- One of two supports of a tilting gas heater that slides to and fro by hand.
- Datum: the top centre of a plastic slider, 20 mm across, with an M6 thread. Directions: right, back, up.
- The heater's side sheet has its inner face 16.8 mm to the right. It hangs on a pivot screw (6 mm shoulder, M5 thread) 46 mm back and 269 mm up. A second such screw, 43 mm back and 120 mm up, limits the tilt.
- A cross tube, 20 mm deep and 30 mm high, joins both supports. Its front is 46 mm back, its middle 156 mm up. The other support is screwed to a rail carriage, which keeps both from pitching.
- The heater's floor fills the space up to 10 mm back, at 101 to 103 mm up. A gas pipe reaches 2 mm to the right.
- Load: half of an 18 kg heater, about 90 N.
- Heat and fat; 200 a year.

Weight comes down 46 mm behind the slider, and the heater's floor blocks the straight way up. So the plate starts over the slider, leans back, and rises behind the floor with its front edge 20 mm back. There it is 46 mm wide.

It is one piece of 5 mm stainless 304, laser-cut and bent once. The thickness gives the M5 screws a full diameter of thread without nuts. The outer face stands 1 mm off the heater's side, so the heater can tilt freely, and the inner face stays well clear of the gas pipe.

A foot turned inward by 26 mm lies on the slider, with a 6.6 mm hole for its screw. The hole's edge is only 2.5 mm from the bend, so it is drilled after bending; cut before, it would be pulled oval. The load's sideways lever, out to the heater's side sheet, is about 17 mm, so the foot sees 90 × 0.017 = 1.5 N m. Across the hole that is about 10 MPa; stiffness and thread set the thickness, not strength. The cross tube is welded to the inner face. The slider can't hold the backward lever, 90 × 0.046 = 4.1 N m; the tube carries that to the other support.

The model, in OpenSCAD:

```openscad
// Right upright. The slider's top centre is at (207, 347, 113); x points right, y back and z up.

$fn = 96;
eps = 0.01;

CLEARANCE = 6.6;  // M6, ISO 273, medium

HEATER_T = 1.2;
HEATER_RIGHT = 225;
PIVOT_Y = 393;
PIVOT_Z = 382;
TILT_PIN = [390, 233];
PIN_D = 5;
UPRIGHT_T = 5;
UPRIGHT_GAP = 1;
UPRIGHT_Y = [367, 413];
UPRIGHT_TOP = 398;
SLIDER_AT = [207, 347];

HEATER_PINS = [[PIVOT_Y, PIVOT_Z], TILT_PIN];

x = HEATER_RIGHT - HEATER_T - UPRIGHT_GAP;  // outer face
seat = 113;
front = UPRIGHT_Y[0];
back = UPRIGHT_Y[1];
foot_w = 43;
foot_l = 26;
foot = [SLIDER_AT[1] - foot_w / 2, SLIDER_AT[1] + foot_w / 2];
bend_r = UPRIGHT_T;  // inner radius
bend_R = bend_r + UPRIGHT_T;
lap = 1;  // of the bend into the flat panels

function unit(v) = v / norm(v);
function xy(c) = [c[0], c[1]];

// Points of the arc of radius r that rounds corner p between a and b
function arc(a, p, b, r) =
    let (
        u = unit(a - p),
        v = unit(b - p),
        half = acos(u * v) / 2,
        middle = unit(u + v),
        centre = p + middle * r / sin(half),
        toward = atan2(-middle[1], -middle[0]),
        sweep = (90 - half) * sign(cross(p - a, b - p)),
        steps = ceil($fn * abs(sweep) / 180)
    )
    [for (i = [0 : steps])
        let (w = toward + sweep * (2 * i / steps - 1))
        centre + r * [cos(w), sin(w)]];

// Polygon of corners [x, y, radius]
module outline(corners) {
    n = len(corners);
    polygon([for (k = [0 : n - 1])
        let (c = corners[k])
        each c[2] > 0
            ? arc(xy(corners[(k + n - 1) % n]), xy(c), xy(corners[(k + 1) % n]), c[2])
            : [xy(c)]]);
}

module web() {
    translate([-UPRIGHT_T, 0, 0])
        rotate([90, 0, 90])
            linear_extrude(UPRIGHT_T)
                outline([
                    [foot[0], seat + bend_R, 0],
                    [foot[1], seat + bend_R, 0],
                    [foot[1], seat + 16, 6],
                    [back, 176, 20],
                    [back, UPRIGHT_TOP, 15],
                    [front, UPRIGHT_TOP, 15],
                    [front, 186, 10],
                    [foot[0], seat + 18, 6]
                ]);
}

module foot_plate() {
    translate([0, 0, seat])
        linear_extrude(UPRIGHT_T)
            outline([
                [-bend_R, foot[0], 0],
                [-bend_R, foot[1], 0],
                [-foot_l, foot[1], 4],
                [-foot_l, foot[0], 4]
            ]);
}

module bend() {
    translate([-bend_R, foot[1], seat + bend_R])
        rotate([90, 0, 0])
            linear_extrude(foot_w)
                union() {
                    intersection() {
                        difference() {
                            circle(bend_R);
                            circle(bend_r);
                        }
                        translate([0, -bend_R]) square(bend_R);
                    }
                    translate([bend_r, 0]) square([UPRIGHT_T, lap]);
                    translate([-lap, -bend_R]) square([lap, UPRIGHT_T]);
                }
}

difference() {
    translate([x, 0, 0])
        union() {
            web();
            foot_plate();
            bend();
        }

    // slider screw
    translate([SLIDER_AT[0], SLIDER_AT[1], seat - eps])
        cylinder(d = CLEARANCE, h = UPRIGHT_T + 2 * eps);

    for (at = HEATER_PINS)
        translate([x - UPRIGHT_T - eps, at[0], at[1]])
            rotate([0, 90, 0])
                cylinder(d = PIN_D, h = UPRIGHT_T + 2 * eps);
}
```
